This shelf carries a robot's electronics around its battery. Datum: robot axis; x right, y ahead, mm.

- M4 support posts: (±165, 158), (±178, −140). 16 mm posts pass at (±150, ±140).
- The battery, 170 × 187 with its strap, rises through at (0, −5), motor leads beside it.
- M4 patterns: driver 120 × 90 at (0, −162); computer 76 × 132 at (−165, −5); contact block (±42, 222); sonar brackets (±227, ±10); hangers at radius 236.8, bearings 74, 106, 229, 311°.
- M3 boards: 79 × 161 at (164, 15), plus (±39.5, 8) from its centre; 91 × 55 at (0, 168).
- M6 spring screws: (±112, 126).
- Grommets for 18 mm holes: (225, −56), (−168, −88), (±183, 148).
- The contact block's back is y = 243; its middle stud reaches y = 235 at shelf level.
- Shell stays reach in to radius 253.
- Any one buffer strikes below with 500 N: (±123, −48), (±65, 158).
- Cables need tying. 300 yearly.

The buffers, not the electronics, set the strength. Beside the battery a strip 132 mm wide spans 298 mm between posts. 500 N there, 92 mm from the rear post, give 31,800 N mm. A grommet hole leaves 113 mm: over 113 × 3² / 6 = 170 mm³ that is 187 MPa, and the front buffers come to a little less. S235 yields at 235. The load lies near the strip's inner edge, so the local stress is still to be tested.

It is a flat laser-cut disc, zinc plated after cutting. Its 249 mm radius stays 4 mm inside the shell's stays. The front is cut straight at y = 240, 3 mm behind the contact block, and a notch 56 mm wide and 28 mm deep lets the middle stud and its leads through.

The battery's opening is 224 × 196 mm: 4.5 mm to spare at each end of the strap, and 27 mm at each side for the motor leads. Posts pass in 18 mm holes. Sixteen pairs of slots take cable ties, so no clips are needed.

The model, in CadQuery:

```python
"""Shelf."""

import math
import cadquery as cq


def sin(degrees):
    return math.sin(math.radians(degrees))


def cos(degrees):
    return math.cos(math.radians(degrees))


def polar(r, degrees):
    return (r * cos(degrees), r * sin(degrees))


def pair(x, y):
    return [(x, y), (-x, y)]


def four(x, y, about=(0, 0)):
    return [(about[0] + sx * x, about[1] + sy * y) for sy in (1, -1) for sx in (1, -1)]


def shifted(points, by):
    return [(x + by[0], y + by[1]) for x, y in points]


CLEAR = {3: 3.4, 4: 4.5, 5: 5.5, 6: 6.6}  # ISO 273 medium
CLINCH_HOLE = {3: 4.2, 4: 5.4, 5: 6.4, 6: 8.7}
STANDOFF_HOLE = {3: 4.2, 4: 7.1}
BASE_R, WALL = 260, 3
LOWER_LEAD_ANGLE = 346
SONAR_HEAD = 14
SONAR_SEAT_R = BASE_R + 1 - SONAR_HEAD
SKIRT_HANGER_ANGLES = (74, 106, 229, 311)
FRAME_R = 252
DECK_T = 3
POST_D = 16
LOWER_POSTS = four(150, 140)
SHELF_POSTS = pair(165, 158) + pair(178, -140)
SHELF_WELL, SHELF_FRONT, SHELF_NOTCH = (224, 196), 240, (56, 28)
BRACKET_HOLE = 20
BRACKET_R = BASE_R - WALL - 0.2
SONAR_FEET = [(-BRACKET_HOLE, y) for y in (10, -10)]
SPRINGS = pair(112, 126)
BATTERY_Y = -5
POWER_AT = (164, 15)
POWER_HOLES = four(39.5, 80.5) + pair(39.5, 8)
CONTROL_AT = (0, 168)
CONTROL_HOLES = four(45.5, 27.5)
DRIVER_AT = (0, -162)
DRIVER_HOLES = four(60, 45)
COMPUTER_AT = (-165, -5)
COMPUTER_HOLES = four(38, 66)
CLIFFS = [(0, 235), *pair(183, 148)]
DRIP_AT = (-168, -88)
HOSE_HOLE = 18
RING_WAY = polar(232, LOWER_LEAD_ANGLE)
TIE_SLOT, TIE_PITCH = (8, 4), 9
SHELF_WAYS = [RING_WAY, DRIP_AT, *CLIFFS[1:]]
SHELF_TIES = {"right motor": (100, -120, -90), "left motor": (-100, -120, -90), "right brake": (118, -122, -90), "left brake": (-118, -122, -90),
              "drive": (138, -108, -110), "right cliff": (118, 192, 160), "left cliff": (-118, 192, 20),
              "link": (102, 146, 155), "right sonar": (204, 116, 150), "left sonar": (-205, 100, 55), "charge": (108, 174, 135), "drip loop": (200, -90, 34),
              "computer": (70, 114, 180), "computer end": (-70, 114, 180), "serial": (-100, 148, -150), "lidar": (-98, 172, -145)}


def holes(d, at):
    return cq.Workplane("XY").pushPoints(at).circle(d / 2).extrude(DECK_T)


def rounded_plate(width, height, r):
    return cq.Workplane("XY").box(width, height, DECK_T, centered=(True, True, False)).edges("|Z").fillet(r)


def tie_bridge(x, y, heading):
    return (
        cq.Workplane("XY")
        .transformed(offset=(x, y, 0), rotate=(0, 0, heading))
        .rarray(1, TIE_PITCH, 1, 2)
        .slot2D(*TIE_SLOT)
        .extrude(DECK_T)
    )


BLOCK_FEET = pair(42, 222)


def bracket_holes(angles):
    return [polar(BRACKET_R - BRACKET_HOLE, angle) for angle in angles]


SONAR_SCREWS = [(side * (SONAR_SEAT_R + x), y) for side in (1, -1) for x, y in SONAR_FEET]
UNIT_SCREWS = shifted(DRIVER_HOLES, DRIVER_AT) + shifted(COMPUTER_HOLES, COMPUTER_AT)
SHELF_STANDOFFS = shifted(POWER_HOLES, POWER_AT) + shifted(CONTROL_HOLES, CONTROL_AT)

front = cq.Workplane("XY").box(FRAME_R, FRAME_R, DECK_T, centered=(True, False, False))

shelf = (
    cq.Workplane("XY")
    .circle(SONAR_SEAT_R + 2)
    .extrude(DECK_T)
    .cut(front.translate((0, SHELF_FRONT, 0)))
    .cut(rounded_plate(SHELF_NOTCH[0], 2 * SHELF_NOTCH[1], 6).translate((0, SHELF_FRONT, 0)))
    .cut(rounded_plate(*SHELF_WELL, 8).translate((0, BATTERY_Y, 0)))
    .cut(holes(POST_D + 2, LOWER_POSTS))
    .cut(holes(CLEAR[6], SPRINGS))
    .cut(holes(CLEAR[4], SHELF_POSTS + SONAR_SCREWS + bracket_holes(SKIRT_HANGER_ANGLES)))
    .cut(holes(CLINCH_HOLE[4], UNIT_SCREWS + BLOCK_FEET))
    .cut(holes(STANDOFF_HOLE[3], SHELF_STANDOFFS))
    .cut(holes(HOSE_HOLE, SHELF_WAYS))
)
for tie in SHELF_TIES.values():
    shelf = shelf.cut(tie_bridge(*tie))

result = shelf
```
